In a shaking drive, a vertical shaft runs in a 6303 ball bearing, and its outer ring must be held up against a shoulder in the housing. The housing is 70 mm in diameter with a 47 mm bore, and the ring's lower face lies 3 mm inside the housing's lower face. A 28 mm shaft nut sits below the bearing and is tightened with a socket 34 mm across. A belt pulley with 54 mm flanges turns 8 mm below the housing's face. The ring carries less than 50 N along the shaft. Quantity is 300 a year.

With under 50 N to hold, the part is governed by room. I turn it from 6061-T6 bar: a 70 mm flange, 6 mm thick, with a 3.3 mm nose that reaches the bearing's outer ring.

The flange leaves about 1.7 mm above the pulley. Screw heads would strike it, so the four M4 screws, on a 58 mm circle, are countersunk flush.

The nose is 46.9 mm outside, a loose fit in the bore, because the bearing centres the shaft and the cap only has to press. Its bore is 41 mm. That passes the 34 mm socket, so the nut can be tightened with the cap in place, and still leaves a 3 mm wide rim, about 2 mm of which bears on the ring inside its rounded corner, well away from the turning inner ring.

The nose is 0.3 mm longer than the recess is deep. A 6303 may be up to 0.12 mm narrower than its 14 mm, and a 3 mm nose would leave the ring that much play. I hold the nose's length to 0.05 mm either way, and ask the housing's designer to hold the depth from its lower face to the shoulder, 17 mm, as closely. At worst a 3.25 mm nose meets a 3.17 mm recess, so it still reaches the ring 0.08 mm before the flange could seat. The flange stands about 0.3 mm off the housing, and the screws, tightened evenly to 1 N m, press the ring home.

The part in CadQuery (millimetres):

```python
"""Bearing cap."""

from math import cos, radians
import cadquery as cq

CLEAR = {4: 4.5, 5: 5.5, 6: 6.6, 8: 9.0, 10: 11.0}
COUNTERSINK = {4: 9.0, 5: 11.2, 6: 13.5}  # ISO 10642 heads
LEAD_IN = 0.5
HOUSED = 0.02
FIXED_BEARING = (17, 47, 14, 26.5)
FIXED_Z = 14
HOUSING_D = 70
HOUSING_Z = 11
CAP_T, CAP_PCD, CAP_BORE = 6, 58, 41  # the bore passes the locknut's socket, 34 across
CAP_PRESS = 0.3  # the nose outreaches the recess, for a 6303 may be 0.12 narrow; the flange stands off the housing


def square(size):
    """Four holes on a square."""
    return [(x * size / 2, y * size / 2) for x in (-1, 1) for y in (-1, 1)]


def bolt_circle(diameter):
    """Four holes on a circle, at 45 degrees."""
    return square(diameter * cos(radians(45)))


BORE_R = (FIXED_BEARING[1] - HOUSED) / 2
CAP_NOSE = FIXED_Z - HOUSING_Z + CAP_PRESS  # held to 0.05 either way
CAP = [(BORE_R - 0.05 - LEAD_IN, CAP_NOSE), (BORE_R - 0.05, CAP_NOSE - LEAD_IN), (BORE_R - 0.05, 0), (HOUSING_D / 2, 0), (HOUSING_D / 2, -CAP_T)]


def closed(outline):
    """A turned outline, closed along its axis."""
    return [(0, outline[0][1]), *outline, (0, outline[-1][1])]


result = (
    cq.Workplane("XZ")
    .polyline(closed(CAP))
    .close()
    .revolve(360, (0, 0, 0), (0, 1, 0))
    .faces(">Z")
    .workplane(origin=(0, 0, 0))
    .hole(CAP_BORE)
    .faces("<Z")
    .workplane(origin=(0, 0, 0))
    .pushPoints(bolt_circle(CAP_PCD))
    .cskHole(CLEAR[4], COUNTERSINK[4], 90)
)
```
